- Locks a plug-in module by swinging behind the edge of a chassis sheet, then clamping it.
- Datum: the axis of the M3 × 0.5 screw that turns it by friction and then draws it forward. Seen from the front, the sheet's edges lie 4.3 mm to the left and 4.3 mm above.
- Locked, it points left and laps the sheet by 2 mm. Released, it points down and must clear both edges.
- One fixed ledge stops it both ways: top face level with the axis, left face 3.45 mm to the right of it.
- Fore and aft it has 4.3 mm of room, and must stand back 1 mm or more from the sheet when loose. In the last 0.9 mm at the rear the room is only 2.9 mm in radius.
- If the module is not quite home, it must still get behind the sheet.
- Pull on the locked module: 100 N. Indoor air; 100,000 a year.

The sheet's edge would wear a soft part, so the pawl is C45 steel, stamped, hardened and zinc plated.

It is 1.5 mm thick. With 100 N in the middle of the lap, 5.3 mm from the axis, the section across the screw's hole, with 2.3 mm³, sees 100 × 5.3 / 2.3 = 230 MPa from the pull alone, low for this steel. The plate alone holds three pitches of thread. A drawn collar, 4.5 mm across and 1.2 high, brings it to five and fits the narrow room behind.

The flag reaches 6.3 mm for the 2 mm lap. It is 6.7 mm wide, so when it hangs down it stays 0.95 mm inside the left edge, and its flank meets the ledge. A heel on the far side reaches 4 mm: enough to land on the ledge when locked, and still 0.3 below the upper edge when it points up.

A 24° ramp, ground on the leading corner, sets it about 0.8 mm back, so it rides in behind the sheet.

The part in FreeCAD (millimetres):

```python
"""Pawl. Its front face lies on z = 0; the tapped collar points to the rear."""

import FreeCAD as App
import Part
from FreeCAD import Vector
from math import cos, radians, sin, tan

PAWL_T = 1.5
PAWL_R = 3.35
PAWL_L = 6.3
PAWL_CORNER = 0.8
COLLAR_H = 1.2
RAMP_ANGLE, RAMP_SKEW, RAMP_RUN = 24, 20, 2.5  # the flag's leading corner lies 0.8 back, and rides up behind the sheet
HEEL = 4  # stays 0.3 below the sheet's upper edge when it points up
THREAD = 3


def prism(points, direction):
    wire = Part.makePolygon(points + points[:1])
    return Part.Face(wire).extrude(direction)


def pawl_plate():
    """The flag points to +x, the heel to -x."""
    flag = Part.makeBox(PAWL_L, 2 * PAWL_R, PAWL_T, Vector(0, -PAWL_R, 0))
    corners = [
        e for e in flag.Edges
        if e.BoundBox.XMin > PAWL_L / 2 and e.BoundBox.ZLength > PAWL_T / 2
    ]
    flag = flag.makeFillet(PAWL_CORNER, corners)
    disc = Part.makeCylinder(PAWL_R, PAWL_T)
    heel = prism(
        [
            Vector(0, 0, 0),
            Vector(PAWL_R * cos(radians(130)), PAWL_R * sin(radians(130)), 0),
            Vector(0.1 - HEEL, 0.8, 0),
            Vector(-HEEL, 0, 0),
        ],
        Vector(0, 0, PAWL_T),
    )
    return flag.fuse(disc).fuse(heel).removeSplitter()


collar = Part.makeCylinder((THREAD + PAWL_T) / 2, PAWL_T + COLLAR_H)

ramp = prism(
    [
        Vector(-2 * PAWL_L, PAWL_R, 0),
        Vector(-2 * PAWL_L, PAWL_R + RAMP_RUN, 0),
        Vector(-2 * PAWL_L, PAWL_R + RAMP_RUN, RAMP_RUN * tan(radians(RAMP_ANGLE))),
    ],
    Vector(4 * PAWL_L, 0, 0),
).rotated(Vector(0, 0, 0), Vector(0, 0, 1), -RAMP_SKEW)

hole = Part.makeCylinder(THREAD / 2, PAWL_T + COLLAR_H + 2, Vector(0, 0, -1))

result = pawl_plate().fuse(collar).removeSplitter().cut(hole).cut(ramp)
Part.show(result)
```
